A thin-walled gear cup is screwed to the end of a robot's stainless shaft. The screws' grip drives it; if a crash makes the joint slip, a positive stop must catch it.

- Two stops per robot, opposite each other, 6.25 mm from the axis: 120 a year.
- A pilot on the shaft already centres the cup. The stops must not fight it, although the cup's holes may lie 0.05 mm out of place.
- The cup's boss is 2.35 mm thick, and a washer lies flat on it.
- Six screws in 2.4 mm holes share the same circle, 60 degrees apart. The stops go midway between them.
- Crash torque is 8.3 N m, assuming no friction.
- The stops must stay in the shaft when the cup comes off.

With the cup's holes 0.05 out of place, one stop can touch before the other and take the whole torque, with the pilot holding against it: 8.3/0.00625 = 1328 N. The gap between screw holes limits the diameter: a 2.5 pin in a 2.6 hole leaves 0.74 of metal to the next hole.

A round pin would also hold the cup toward the axis, where the pilot already does. I therefore use a diamond head, cut back to 2 mm in that direction. It bears only round the axis, on two lands 0.7 wide. The 0.1 of extra hole lets both pins enter wherever the pilot sets the cup.

The diamond's section is about 3.35 mm², so the crash load on one stop shears it at 396 MPa. Hardened steel of 60 HRC still carries that. The pin is 6 long: 3.7 is pressed into the shaft and stays there, and the 2.3 head ends just below the boss's face, clear of the washer. This is a stock locating pin, so we buy it.

The model, in build123d:

```python
"""Cup dowel. The pilot centres the flexspline, so its dowels are relieved toward the axis and bear only round it."""

import math
from collections import namedtuple
from build123d import *

COLUMN_X, COLUMN_Y = -78, 190  # the turn axis
TURN = 2
FOLD = 3
LINK = 150  # shoulder to elbow, and elbow to wrist
TRAY_T = 1.5
BASE_H = 28
RAIL_W = 15
BLOCK_H = 16
CARRIAGE_T = 10
POST_X = (4, 19)
POST_DOWEL_Y = (8, 55)
RAIL_DOWEL_Z = (72, 172)
SLIDE_X = (-34, -12)
TABLE_T = 14
TABLE_DOWELS = 15
COLUMN_Z = (156, 215)
SPLINE_Z = 158.5
CUP_L = 17.2
CUP_PCD = 12.5
LOWER_SEAM_Z = 292
LID_DOWELS = 82
WRIST_PCD = 24
HAND_Z = 319.8
DIAMOND_LAND, DIAMOND_W = 0.7, 2  # the cup dowels' heads: width of each land, and across the relief
Z = (0, 0, 1)
MX = (-1, 0, 0)


def facing(x, y, z, way):
    return Location(Plane((x, y, z), z_dir=way))


def up(z):
    return Pos(0, 0, z)


def spun(angle):
    return Rot(0, 0, angle)


def polar(r, angle):
    return r * math.cos(math.radians(angle)), r * math.sin(math.radians(angle))


def ring(d, count, start=0):
    return [polar(d / 2, start + 360 * k / count) for k in range(count)]


def mid(pair):
    return (pair[0] + pair[1]) / 2


def on(frame, points, z, way=Z):
    return [frame * facing(x, y, z, way) for x, y in points]


FLIP = Rot(180, 0, 0)
BASE_TOP = TRAY_T + BASE_H
CARRIAGE_Z = BASE_TOP + BLOCK_H
DECK_Z = CARRIAGE_Z + CARRIAGE_T
TABLE_Z = COLUMN_Z[0] - TABLE_T
CAR = Pos(0, COLUMN_Y, 0)
AXIS = Pos(COLUMN_X, COLUMN_Y, 0)
TURRET = AXIS * spun(TURN)
LOWER = TURRET * spun(-90 - FOLD)
ELBOW = LOWER * Pos(LINK, 0, 0)
UPPER = ELBOW * spun(180 + 2 * FOLD)
WRIST = UPPER * Pos(LINK, 0, 0) * spun(-90 - FOLD)
REACH_SHAFT_AT = LOWER * up(SPLINE_Z + CUP_L)
LOWER_LID_AT = LOWER * up(LOWER_SEAM_Z)
HAND_AT = WRIST * up(HAND_Z)
WRIST_DOWEL_XY, HAND_DOWEL_XY = (polar(WRIST_PCD / 2 + 0.5, a) for a in (270, 180))
Dowels = namedtuple("Dowels", "d length pressed host body places")
DOWELS = {
    "Post dowel": Dowels(3, 10, 5.5, "Carriage", "carriage", on(CAR, [(mid(POST_X), y) for y in POST_DOWEL_Y], DECK_Z)),
    "Rail dowel": Dowels(3, 8, 5, "Lift post", "carriage", [CAR * facing(POST_X[0], -RAIL_W / 2 - 1.5, z, MX) for z in RAIL_DOWEL_Z]),  # the lift rail lies against these
    "Table dowel": Dowels(3, 12, 6.5, "Lift slide", "column", on(CAR * Pos(mid(SLIDE_X), 0, 0), ring(TABLE_DOWELS, 2), TABLE_Z)),
    "Cup dowel": Dowels(2.5, 6, 3.7, "Reach shaft", "lower link", [REACH_SHAFT_AT * spun(a) * Pos(CUP_PCD / 2, 0, 0) * FLIP for a in (30, 210)]),
    "Lid dowel": Dowels(3, 10, 6, "Lower link", "lower link", on(LOWER_LID_AT, ring(LID_DOWELS, 2, 90), 0)),
    "Hand dowel": Dowels(2.5, 8, 4.2, "Wrist shaft", "hand", on(HAND_AT, [HAND_DOWEL_XY], 0)),
}
ADD, CUT = Mode.ADD, Mode.SUBTRACT


def outline(points):
    """A polygon; a third number rounds that corner."""
    with BuildSketch(mode=Mode.PRIVATE) as sketch:
        with BuildLine():
            Polyline(*[p[:2] for p in points], close=True)
        make_face()
        for x, y, r in (p for p in points if len(p) == 3):
            fillet(sketch.vertices().sort_by_distance((x, y, 0))[0], r)
    return sketch.sketch


def prism(sketch, z0, z1, mode=ADD):
    extrude(up(z0) * sketch, amount=z1 - z0, dir=Z, mode=mode)


def turned(profile, base=0, mode=ADD):
    """Revolves a profile of (diameter, height); a third number chamfers that corner."""
    points = []
    for before, corner, after in zip(profile[-1:] + profile, profile, profile[1:] + profile[:1]):
        here = Vector(corner[0] / 2, corner[1] - base)
        points += [here + (Vector(p[0] / 2, p[1] - base) - here).normalized() * corner[2] for p in (before, after)] if len(corner) == 3 else [here]
    revolve(Plane.XZ * outline([(p.X, p.Y) for p in points]), axis=Axis.Z, mode=mode)


row = DOWELS["Cup dowel"]
side = [(DIAMOND_LAND / 2, -row.d / 2), (DIAMOND_W / 2, 0), (DIAMOND_LAND / 2, row.d / 2), (row.d, row.d / 2), (row.d, -row.d / 2)]
with BuildPart() as pin:
    turned([(0, 0), (row.d, 0, 0.1 * row.d), (row.d, row.length, 0.1 * row.d), (0, row.length)])
    for angle in (0, 180):
        prism(spun(angle) * outline(side), row.pressed, row.length, CUT)

result = pin.part
```
